Please design the upright wall that forms either long side of a robot's welded chassis; one drawing should serve left and right, 1,000 a year. x runs forward from the drive axle, z up from the ground, in mm.

It stands on the floor plate (top z 32, 6 thick) and is welded to cross walls 126 high, the outermost spanning x -294 to 290. Behind x -294 it sits on a castor shelf, top z 108, reaching x -401 and loaded with up to 1.2 kN per side. The lifting carrier comes down to z 204.

A 20 mm pivot pin at (200, 70) brings up to 1.9 kN. A battery tray 110 wide passes at x -233, with tray and pack filling z 51 to 132. Wheel cables cross near (0, 82) and (-18, 108), moving 12 up and down. A pin with a 22 mm head is inserted at (-150, 170). Bearing blocks need M8 screws at x 240±14 and -90±14, z 50; a buffer block needs M6 at x -110±14, z 140.

The battery opening nearly cuts this wall in two, so that settles the outline. The top edge runs at z 158, level with the cross walls, which would leave 24 mm above the 111 × 83 mm opening. I raise it there to z 196. The bridge is then 62 mm deep, (62/24)² = 6.7 times as strong in bending, and still 8 mm below the carrier.

It is 6 mm S355, laser cut. All features go straight through, so the same plate turns over for the other side. Two 30 mm tenons locate it in the floor plate.

The pivot pin's hole is reamed after welding and has 0.5 mm lead-ins on both faces, which leave 5 mm of the plate to bear on the pin. The pivot loads it with at most 1900 / (20 × 5) = 19 MPa. The cables get a slot 60 wide and 84 high, the inserted pin a 28 mm hole. Two more windows with 12 mm corners only save weight. The M6 holes are tapped in the plate; the M8 holes are 9 mm clearance.

CAD program (CadQuery, mm):

```python
"""Side rail, drawn lying flat: x is the brief's x, y is the brief's z, and the thickness runs along z."""

import math
import cadquery as cq

STROKE = 50
WHEEL_D = 165
AXLE_Z = WHEEL_D / 2
FLOOR_Z, FLOOR_T = 26, 6
FLOOR_TOP = FLOOR_Z + FLOOR_T
TRAY_T = 3
PLATE = 6
BLOCK = 20
TENON_H = 5
RAIL_TENONS = (-150, 140)
LONG_TENON = 30
LEAD_IN = 0.5  # at the mouths of reamed and bored holes
RAIL_TOP = 158
RAIL_X = (-392, 290)
RAIL_HUMP = ((-95, RAIL_TOP), (-130, 196), (-285, 196), (-322, 166))  # it bridges the battery's window
PIN_WINDOW_D = 28
RAIL_WINDOW_R, RAIL_WINDOWS = 12, (((48, 168), (52, 136)), ((186, 268), (114, 140)))  # to save weight: from and to along x, and up
WALL_X = (284, -178, -294)  # rear faces of the three cross walls
PIVOT = (200, 70)
PIVOT_D = 20
BUFFER_X = -110
BUFFER_H = 20
BUFFER_GAP = 19
TAIL_Z, TAIL_H = FLOOR_TOP + BUFFER_H + BUFFER_GAP, 20
BUFFER_BLOCK_Z = TAIL_Z + TAIL_H + BUFFER_GAP + BUFFER_H
BUFFER_SCREW_X = 14
BUFFER_SCREW_Z = BUFFER_BLOCK_Z + BLOCK / 2
CASTOR_H = 100
PAD_T = 8
SHAFT_X = (240, -90)
SHAFT_Z = 85
THROW = STROKE / 2
ARM_L = 65
ARM_REACH = math.sqrt(ARM_L**2 - THROW**2)
LINK_L = 110
BLOCK_SCREW_X = 14
BLOCK_SCREW_Z = 50
LINK_FOOT_Z = SHAFT_Z - THROW
LINK_TOP_Z = LINK_FOOT_Z + LINK_L
TRAY_X = -233
TRAY_W = 110
BATTERY_Z = (54, 132)
CLEAR = {3: 3.4, 4: 4.5, 5: 5.5, 6: 6.6, 8: 9, 10: 11}  # clearance holes


def mouths(solid, d):
    """The rims of the holes of a diameter."""
    return solid.edges("%CIRCLE").filter(lambda edge: abs(2 * edge.radius() - d) < 0.001)


def tenons(length, foot, *places):
    """Under the edge at which a plate stands on the floor."""
    return (
        cq.Workplane("XY")
        .pushPoints([(x, foot - TENON_H / 2) for x in places])
        .rect(length, TENON_H)
        .extrude(PLATE)
    )


def window(x, y, width, height, radius):
    """A rounded window's cutter, from its lower left corner."""
    return (
        cq.Workplane("XY")
        .box(width, height, PLATE, centered=False)
        .edges("|Z")
        .fillet(radius)
        .translate((x, y, 0))
    )


heel, shelf = WALL_X[2], CASTOR_H + PAD_T
rail = (
    cq.Workplane("XY")
    .polyline([
        (heel, FLOOR_TOP),
        (RAIL_X[1], FLOOR_TOP),
        (RAIL_X[1], RAIL_TOP),
        *RAIL_HUMP,
        (RAIL_X[0], shelf + 12),
        (RAIL_X[0], shelf),
        (heel, shelf),
    ])
    .close()
    .extrude(PLATE)
    .union(tenons(LONG_TENON, FLOOR_TOP, *RAIL_TENONS))
    # the rear link's pin goes in through it
    .pushPoints([(SHAFT_X[1] - ARM_REACH, LINK_TOP_Z)])
    .circle(PIN_WINDOW_D / 2)
    .cutBlind(PLATE)
    .cut(window(TRAY_X - (TRAY_W + 1) / 2, BATTERY_Z[0] - TRAY_T, TRAY_W + 1, BATTERY_Z[1] - BATTERY_Z[0] + TRAY_T + 2, 3))
    # the wheel's cables
    .pushPoints([(0, AXLE_Z + 12)])
    .slot2D(84, 60, 90)
    .cutBlind(PLATE)
)
for (rear, front), (low, high) in RAIL_WINDOWS:
    rail = rail.cut(window(rear, low, front - rear, high - low, RAIL_WINDOW_R))
rail = (
    rail.pushPoints([PIVOT])
    .circle(PIVOT_D / 2)
    .cutBlind(PLATE)
    .pushPoints([(x + side * BLOCK_SCREW_X, BLOCK_SCREW_Z) for x in SHAFT_X for side in (-1, 1)])
    .circle(CLEAR[8] / 2)
    .cutBlind(PLATE)
    .pushPoints([(BUFFER_X + side * BUFFER_SCREW_X, BUFFER_SCREW_Z) for side in (-1, 1)])
    .circle(6 / 2)
    .cutBlind(PLATE)
)
rail = mouths(rail, PIVOT_D).chamfer(LEAD_IN)

result = rail
```
